At the right rear of a printer, a 10 mm guide rod ends in a block that also stops the carriage and carries a belt motor. All distances count from the rod's axis at the stop face. The rod enters 13 mm. The frame rail's face is 13 mm outward; a 4 mm dowel stands 2.5 mm out of it, 4.5 behind and 3.5 below, and must set the rod's height. Two M5 bolts come through the rail at 20.5 and 32.5 behind, also 3.5 below.

The motor's plate lies 12 mm below, on two M3 screws 6 mm outward, at 12 and 38 behind. A pulley reaches to 12 mm inward, a cover lies 14 above, and a wall stands 50.5 behind. The rod brings 12 N, the belt pulls forward with 24 N, and the carriage can push the stop with 41 N. 120 a year.

The loads are small. What counts is that bore, stop face and dowel seat agree, so it is one piece, milled from 6061: 23 wide, 49 long and 26 mm high. That leaves 2 mm to the pulley and 1.5 mm to the wall.

The rod's seat is reamed 0.02 mm over 10 mm, and an M3 set screw from above holds the rod, where it can be reached before the cover goes on.

For the dowel I use a slot 5 mm wide, open at the bottom, with a flat end 1.5 mm below the rod's axis. The block is lowered on to the dowel and its height is set. The slot has 1 mm of play along the rod, so the dowel doesn't fight the bolts. It stops 4 mm short of the rod's bore.

Two M5 threads, 10 mm long, face the rail, and two M3 threads in the underside take the motor's plate.

The model, in CadQuery:

```python
"""Right rear block."""

import cadquery as cq

PX = (1, 0, 0)
NX = (-1, 0, 0)
PY = (0, 1, 0)
UP = (0, 0, 1)
DOWN = (0, 0, -1)
SIDES = (-1, 1)
PITCH = {2: 0.4, 3: 0.5, 4: 0.7, 5: 0.8, 6: 1}
SEAT = 0.02  # the reamed seat's diameter over the rod's
LEAD_IN = 0.5
POINT = 0.3  # a drill's point, in diameters
FRAME_W = 490
PROFILE = 35
FRAME_TOP = 243
OUTER_X = FRAME_W / 2
INNER_X = OUTER_X - PROFILE
TOP_Z = FRAME_TOP - PROFILE / 2
DOWEL_D = 4
DOWEL_OUT = 2.5
DOWEL_Y = (72, 367.5)
DOWEL_SLOT = 5
HOME = 4  # at home the carriage stands this far off the stop face
Y_ROD_D = 10
Y_ROD_X = 197
Y_ROD_Z = 229
ROD_SEAT = 13
Y_BELT_X = 177
Y_MOTOR_Y = 388
BRIDGE_Y = 329
CARRIAGE_L = 60
BLOCK_X, BLOCK_Z, BLOCK_END = 187, 217, 412
REAR_STOP = BRIDGE_Y + HOME + CARRIAGE_L / 2
REAR_BOLT_Y = (383.5, 395.5)
Y_PLATE_SCREWS = [(26, e * 13) for e in SIDES]  # from the motor's axis, outward and along y


def turned(outline, at, along):
    """Revolves an outline of (radius, z) about z, and aims it in along that direction."""
    x_dir = PY if abs(along[0]) > 0.9 else PX
    place = cq.Plane(origin=at, xDir=x_dir, normal=tuple(-c for c in along))
    tool = cq.Workplane("XZ").polyline(outline).close().revolve(360, (0, 0, 0), (0, 1, 0))
    return cq.Workplane(obj=tool.val().moved(cq.Location(place)))


def tapped(at, along, size, thread, depth=None):
    d = size - PITCH[size]
    depth = depth or thread + 4 * PITCH[size]
    outline = [(0, 0), (size / 2, 0), (size / 2, -thread), (d / 2, -thread), (d / 2, -depth), (0, -depth - POINT * d)]
    return turned(outline, at, along)


def reamed(at, along, d, depth):
    r, sink, drill = (d + SEAT) / 2, d / 2 + LEAD_IN, d - 0.25
    full = depth - 0.5
    outline = [(0, 0), (sink, 0), (r, r - sink), (r, -full), (drill / 2, -full), (drill / 2, -depth), (0, -depth - POINT * drill)]
    return turned(outline, at, along)


REAR_BLOCK_HOLES = [
    reamed((Y_ROD_X, REAR_STOP, Y_ROD_Z), PY, Y_ROD_D, ROD_SEAT + 1),
    tapped((Y_ROD_X, REAR_STOP + 8, FRAME_TOP), DOWN, 3, 11, 12.5),
    *[tapped((Y_BELT_X + a, Y_MOTOR_Y + y, BLOCK_Z), UP, 3, 6) for a, y in Y_PLATE_SCREWS],
    *[tapped((INNER_X, y, TOP_Z), NX, 5, 10) for y in REAR_BOLT_Y],
]
REAR_BLOCK_ORIGIN = (Y_ROD_X, REAR_STOP, Y_ROD_Z)
DOWEL_SLOT_X, DOWEL_SLOT_H = INNER_X - DOWEL_OUT + 1, TOP_Z + DOWEL_D / 2 - BLOCK_Z

# Open below; its flat end lies on the rail's dowel, and sets the rod's height
dowel_slot = (
    cq.Workplane("XY", origin=(DOWEL_SLOT_X + DOWEL_SLOT, DOWEL_Y[1], BLOCK_Z))
    .slot2D(3 * DOWEL_SLOT, DOWEL_SLOT)
    .extrude(DOWEL_SLOT_H)
)

part = (
    cq.Workplane("XY", origin=(BLOCK_X, REAR_STOP, BLOCK_Z))
    .box(INNER_X - BLOCK_X, BLOCK_END - REAR_STOP, FRAME_TOP - BLOCK_Z, centered=False)
    .cut(dowel_slot)
)
for hole in REAR_BLOCK_HOLES:
    part = part.cut(hole)

result = part.translate(tuple(-c for c in REAR_BLOCK_ORIGIN))
```
